Inside a robot's forearm a long thin shaft drives the tool flange. It turns in a tube of 23 bore. Our lathe takes 1,000 mm, so a separate stub forms the rear end; you design the main length.

The datum is the wrist centre, and distances run to the rear unless marked "front".

- 30 to 38, front: bearing 6001, bore 12.
- 20 to 42: mitre gear, bore 17, with a 5 mm key at 34.
- 47 to 54: bearing 6903, bore 17, which locates the shaft.
- 926 to 957: the stub's bore, 15 across, joined by a 5 mm cross pin at 941.
- 1,037: the next bearing, on the stub.

The shaft carries 13 N m steadily and 31 N m at peak, at up to 1,500 rpm. The mitre gear pushes sideways with 620 N. We build 300 a year.

Whirling sets the diameter. Between the bearings at 50 and 1,037 a steel bar of 19 has its first critical speed near 2,350 rpm, well above 1,500. It also leaves 2 mm all round in the 23 mm tube. At 13 N m it twists about 0.7°.

I use bright C45 bar and leave its drawn surface over the long middle, so only the ends are turned, in light cuts. The shaft is 995 mm long and fits the lathe.

At the wrist it steps down to 17.01 for the 6903 and the mitre gear, and the step at 54 locates the bearing. The bearing's own rounded corner reaches 17.6 to 18.2 across. The 0.5 mm chamfer of the other edges would end the step's flat face at 18, so little or nothing would bear. I therefore break this edge by 0.1 mm at most, which leaves a flat to 18.8, and 0.3 to 0.6 mm bears all round. The shaft goes on as a neck of 16 past the wrist centre and ends in a 12.01 journal for the 6001. With a bearing on each side, the gear's 620 N splits into about 410 and 210 N.

At the rear a spigot of 15.02, 30 long, presses into the stub, and the cross hole is reamed in a jig. Spigot and journals are ground.

The model, in FreeCAD:

```python
"""Spin shaft. z runs forward along it, and the wrist centre lies at z = 1310: what is 54 to the rear is at z = 1256."""

import FreeCAD as App
import Part
from FreeCAD import Vector

FOREARM_REACH = 1310
GRIP = 0.03  # comes off the key seat's width, to hold the key tight
JOURNAL = 0.01  # goes onto each bearing journal, k5
EDGE = 0.5  # lead-in of turned edges
SHOULDER_EDGE = 0.1  # at most, on the low step that locates the 6903, whose own corner reaches 18.2 across
ROD_SHAFT_D = 17
SPIN_SHAFT_TO = 1349
SPIN_SHAFT_BAR = 19
SPIN_HEAD_BEARING_AT = 1256
SPIN_SEAT_TO = 1294
SPIN_NECK_D = 16
SPIN_TIP_BEARING_AT = 1340
STUB_D, STUB_TO, STUB_BORE, STUB_DEEP, STUB_PIN = 21, 384, 15, 30, 5  # the spin shaft is too long for the lathe, so its rear journal is a stub that is pressed on and pinned
SMALL_MITRE_KEY_AT = 34
BEARINGS = {"6001": (12, 28, 8)}
KEYS = {5: (14, 3, 2.3, 5)}


def spin(points):
    """Revolves an outline of (r, z) about z."""
    corners = [Vector(r, 0, z) for r, z in points]
    face = Part.Face(Part.makePolygon(corners + corners[:1]))
    return face.revolve(Vector(0, 0, 0), Vector(0, 0, 1), 360)


def key_seat(d, z, wide):
    """A round-ended pocket along z, cut from the +x side."""
    x, r = d / 2, (wide - GRIP) / 2
    long, depth = KEYS[wide][:2]
    low, high = z - long / 2 + r, z + long / 2 - r
    slot = Part.Wire([
        Part.LineSegment(Vector(x, r, low), Vector(x, r, high)).toShape(),
        Part.Arc(Vector(x, r, high), Vector(x, 0, high + r), Vector(x, -r, high)).toShape(),
        Part.LineSegment(Vector(x, -r, high), Vector(x, -r, low)).toShape(),
        Part.Arc(Vector(x, -r, low), Vector(x, 0, low - r), Vector(x, r, low)).toShape(),
    ])
    return Part.Face(slot).extrude(Vector(-depth, 0, 0))


start = STUB_TO - STUB_DEEP
stub_r = STUB_BORE / 2 + JOURNAL
bar_r = SPIN_SHAFT_BAR / 2
seat_r = (ROD_SHAFT_D + JOURNAL) / 2
neck_r = SPIN_NECK_D / 2
tip_r = (BEARINGS["6001"][0] + JOURNAL) / 2

shaft = spin([
    (0, start),
    (stub_r - EDGE, start),
    (stub_r, start + EDGE),
    (stub_r, STUB_TO),
    (bar_r - EDGE, STUB_TO),
    (bar_r, STUB_TO + EDGE),
    (bar_r, SPIN_HEAD_BEARING_AT - SHOULDER_EDGE),
    (bar_r - SHOULDER_EDGE, SPIN_HEAD_BEARING_AT),
    (seat_r, SPIN_HEAD_BEARING_AT),
    (seat_r, SPIN_SEAT_TO - EDGE),
    (seat_r - EDGE, SPIN_SEAT_TO),
    (neck_r, SPIN_SEAT_TO),
    (neck_r, SPIN_TIP_BEARING_AT - EDGE),
    (neck_r - EDGE, SPIN_TIP_BEARING_AT),
    (tip_r, SPIN_TIP_BEARING_AT),
    (tip_r, SPIN_SHAFT_TO - EDGE),
    (tip_r - EDGE, SPIN_SHAFT_TO),
    (0, SPIN_SHAFT_TO),
])

cross_pin = Part.makeCylinder(STUB_PIN / 2, STUB_D, Vector(0, -STUB_D / 2, STUB_TO - STUB_DEEP / 2), Vector(0, 1, 0))

result = shaft.cut(key_seat(ROD_SHAFT_D, FOREARM_REACH - SMALL_MITRE_KEY_AT, 5)).cut(cross_pin)
Part.show(result)
```
